Two small gear motors pan and tilt a robot's camera. Each needs a mount that holds it off the wall of the camera head, so 80 a year.

Origin: motor axis, at the motor's face. The motor is 24 mm across, with a collar 6.9 mm in diameter and 2 high, and two M3 threads at ±8.5 mm on the line square to the wall. Its pinion is 36 mm across and 5 mm thick, and starts 7 mm above the face.

The head's wall lies 20 mm from the axis and is 4 mm thick. It has two 3.4 mm holes, ±7 mm from the axis and 3 mm above the motor's face, reached from outside. A cover lies 41.8 mm from the wall.

The motor peaks at 1.5 N m, which makes 88 N at the teeth. The head is sealed and dry.

The pinion is wider than the motor and runs close above it, so nothing may stand proud of the mount. I make a small block, 35 × 24 × 6 mm, whose end face sits on the wall. Its top is 1 mm below the pinion.

The motor's screws are sunk 3.5 mm, which puts their 3 mm heads below the surface. A 7 mm hole centres the motor on its collar.

Two M3 threads, 8 mm deep, enter the end face at mid-thickness. At ±7 mm they pass beside the sunk screw head with 2.8 mm of metal between.

If the teeth pull away from the wall, the block tips about its lower edge: 88 × 9.5 / 3 = 280 N, or 140 N a screw, which M3 takes easily.

The crossing holes and the sunk heads call for milling. 6061-T6 cuts well and holds the threads.

CAD program (build123d, mm):

```python
"""Head motor plate."""

import math
from build123d import *

def polar(radius, angle, at=(0, 0)):
    return (at[0] + radius * math.cos(math.radians(angle)), at[1] + radius * math.sin(math.radians(angle)))


def bolt_circle(diameter, count, start=0, at=(0, 0)):
    return [polar(diameter / 2, start + 360 * k / count, at) for k in range(count)]


def grid(us, vs, at=(0, 0)):
    return [(at[0] + u, at[1] + v) for u in us for v in vs]


PITCH = {3: 0.5, 4: 0.7, 5: 0.8, 6: 1, 8: 1.25, 10: 1.5, 12: 1.5, 16: 1, 20: 1.5}  # fine from M12 on, as on glands (EN 60423) and panel parts
CLEAR = {3: 3.4, 4: 4.5, 5: 5.5, 6: 6.6, 8: 9, 10: 11, 16: 16.5, 20: 20.5}
CAP_HEAD = {3: (5.5, 2.5), 4: (7, 3), 5: (8.5, 4), 6: (10, 5), 8: (13, 6), 10: (16, 8)}  # diameter, key
ORIGIN = [(0, 0)]
HEAD_FLOOR = -20
HEAD_MOTOR_SCREWS = bolt_circle(17, 2)


def outline(points):
    """A face through corners (u, v) or (u, v, radius)."""
    corners = []
    for before, here, after in zip([points[-1], *points], points, [*points[1:], points[0]]):
        p = Vector(*here[:2])
        a, b = (Vector(*before[:2]) - p).normalized(), (Vector(*after[:2]) - p).normalized()
        radius, half = here[2] if len(here) > 2 else 0, math.radians(a.get_angle(b)) / 2
        reach = radius / math.tan(half)
        corners.append((p + a * reach, p + (a + b).normalized() * (radius / math.sin(half) - radius), p + b * reach) if radius else (p,))
    return closed(corners)


def closed(arcs):
    """A face, looking up, bounded by three-point arcs or plain corners and the lines between them."""
    edges = []
    for here, after in zip(arcs, [*arcs[1:], arcs[0]]):
        if len(here) == 3:
            edges.append(Edge.make_three_point_arc(*here))
        if (Vector(here[-1]) - Vector(after[0])).length > 1e-6:
            edges.append(Edge.make_line(here[-1], after[0]))
    face = Face(Wire(edges))
    return face if face.normal_at().Z > 0 else -face


def rect(u0, u1, v0, v1, radius=0):
    return outline([(u0, v0, radius), (u1, v0, radius), (u1, v1, radius), (u0, v1, radius)])


def across(axis, height):
    """The sketch plane square to an axis; its (u, v) are (y, z), (x, z) or (x, y)."""
    return {"X": Plane.YZ.offset(height), "Y": Plane.XZ.offset(-height), "Z": Plane.XY.offset(height)}[axis]


def way(axis, sign=1):
    return Vector(*(math.copysign(axis == a, sign) for a in "XYZ"))


def pad(faces, start, end, axis="Z", mode=Mode.ADD):
    faces = faces if isinstance(faces, list) else [faces]
    extrude([across(axis, start) * face for face in faces], amount=abs(end - start), dir=way(axis, end - start), mode=mode)


def boss(diameter, start, end, at=ORIGIN, axis="Z", mode=Mode.ADD):
    pad([Pos(*p) * Face(Wire.make_circle(diameter / 2)) for p in at], start, end, axis, mode)


def hole(diameter, start, end, at=ORIGIN, axis="Z"):
    boss(diameter, start, end, at, axis, Mode.SUBTRACT)


def tapped(size, mouth, end, at=ORIGIN, axis="Z", through=False):
    """A metric thread; a blind one has its core hole three pitches deeper."""
    hole(size, mouth, end, at, axis)
    if not through:
        hole(size - PITCH[size], end, end + math.copysign(3 * PITCH[size], end - mouth), at, axis)


def counterbored(size, mouth, floor, end, at=ORIGIN, axis="Z"):
    hole(CLEAR[size], floor, end, at, axis)
    hole(CAP_HEAD[size][0] + 1, mouth, floor, at, axis)


with BuildPart() as piece:
    pad(rect(HEAD_FLOOR, 15, -12, 12), 0, 6)
    hole(7, 0, 6)
    counterbored(3, 6, 2.5, 0, HEAD_MOTOR_SCREWS)
    tapped(3, HEAD_FLOOR, HEAD_FLOOR + 8, grid((-7, 7), (3,)), "X")

result = piece.part
```
